The lower of two parallel plates that hold the six arms of a spraying drone together. It also carries the landing gear, the power board and the lower shell, which closes the frame from below against spray.

Datum: the centre, x forward. Arms lie at 30°, 90° and so on.

- Arm seats: 44 x 56 mm, centred 110 mm out. Each has four M4 bolts at ±14 mm along and ±22.8 mm across, and an M3 bolt in the middle.
- Leg saddles at (±55, ±96.6), each with two M4 screws at ±12.3 mm in y.
- M3 posts: six on a 46 mm radius from 0°, and four at (±120, 0) and (0, ±66).
- Cable grommets for 22 mm holes at (-94, 0) and (30, -62).
- Each arm pulls with 1,460 N in the plate's plane. A hard landing loads each saddle with 191 N upward and 27 N m about x.
- Shell walls stand 151 mm out at the arms and 136 mm out between them.
- 1,000 a year.

Everything meets this piece on two parallel faces, so it can be a flat sheet. I laser-cut it from 2 mm 7075-T6 and anodise it against damp. There is no forming tool, and all holes come in one cut.

Four M4 bolts share an arm's 1,460 N, or 365 N each. On 4 x 2 mm that is 46 MPa of bearing pressure, which leaves ample margin.

The outline is a six-lobed star. Its lobes end 141 mm out and are 66 mm wide there, which covers the seats, and the edge draws in to 130 mm between them. Both stay clear of the shell. Corners have a 6 mm radius.

The middle stays closed apart from screw holes and the two 22 mm cable ports, because it carries the power board's six posts and passes the arms' pull straight across. It is no seal: its edge stands 6 to 10 mm off the shell walls, and the lower shell keeps the spray out. A saddle's 27 N m puts about 1,100 N on each screw. The arm seats beside it stiffen the sheet, but drop tests must follow.

The model, in CadQuery:

```python
"""Bottom plate."""

import math
import cadquery as cq

ARM_ANGLES = [30 + 60 * k for k in range(6)]
M3_FREE = 3.4
M4_FREE = 4.5
PLATE_T = 2
SEAT_X = 110
SEAT_BOLTS = [(x, y) for x in (-14, 14) for y in (-22.8, 22.8)]
PLATE_PLAN = (141, 33, 130, 17, 6)  # lobe radius and half width, scallop radius and half width, corner
BOARD_POST_R = 46
BOARD_POSTS = [(BOARD_POST_R * math.cos(math.radians(a)), BOARD_POST_R * math.sin(math.radians(a))) for a in range(0, 360, 60)]
LEAD_PORT, PUMP_PORT, PORT_D = (-94, 0), (30, -62), 22
SHELL_POSTS = [(120, 0), (-120, 0), (0, 66), (0, -66)]
BAR_Z = 266
RAIL_Z = 424
SPLAY = 19
BAR_Y = 151
RAIL_Y = BAR_Y - (RAIL_Z - BAR_Z) * math.tan(math.radians(SPLAY))
LEG_CLAMP_X = 55
LEG_BOLT_Y = 12.3


def turned(x, y, angle):
    """A point of the plan turned about the origin."""
    c, s = math.cos(math.radians(angle)), math.sin(math.radians(angle))
    return (x * c - y * s, x * s + y * c)


SIDES = [0, 180]  # right, left
LEG_CLAMPS = [turned(x, -RAIL_Y, side) for side in SIDES for x in (-LEG_CLAMP_X, LEG_CLAMP_X)]


def star(lobe_r, lobe_half, scallop_r, scallop_half, corner):
    """The body's plan: a lobe at each arm and a scallop between."""
    sector = [(0, lobe_r, -lobe_half), (0, lobe_r, lobe_half), (30, scallop_r, -scallop_half), (30, scallop_r, scallop_half)]
    corners = [turned(x, y, arm + turn) for arm in ARM_ANGLES for turn, x, y in sector]
    return cq.Workplane("XY").polyline(corners).close().extrude(PLATE_T).edges("|Z").fillet(corner)


def seat_bolts():
    return [turned(SEAT_X + x, y, arm) for arm in ARM_ANGLES for x, y in SEAT_BOLTS]


def cross_bolts():
    return [turned(SEAT_X, 0, arm) for arm in ARM_ANGLES]


def leg_bolts():
    return [(x, y + dy) for x, y in LEG_CLAMPS for dy in (-LEG_BOLT_Y, LEG_BOLT_Y)]


result = (
    star(*PLATE_PLAN)
    .faces(">Z")
    .workplane(origin=(0, 0, 0))
    .pushPoints(seat_bolts() + leg_bolts())
    .hole(M4_FREE)
    .pushPoints(cross_bolts() + BOARD_POSTS + SHELL_POSTS)
    .hole(M3_FREE)
    .pushPoints([LEAD_PORT, PUMP_PORT])
    .hole(PORT_D)
)
```
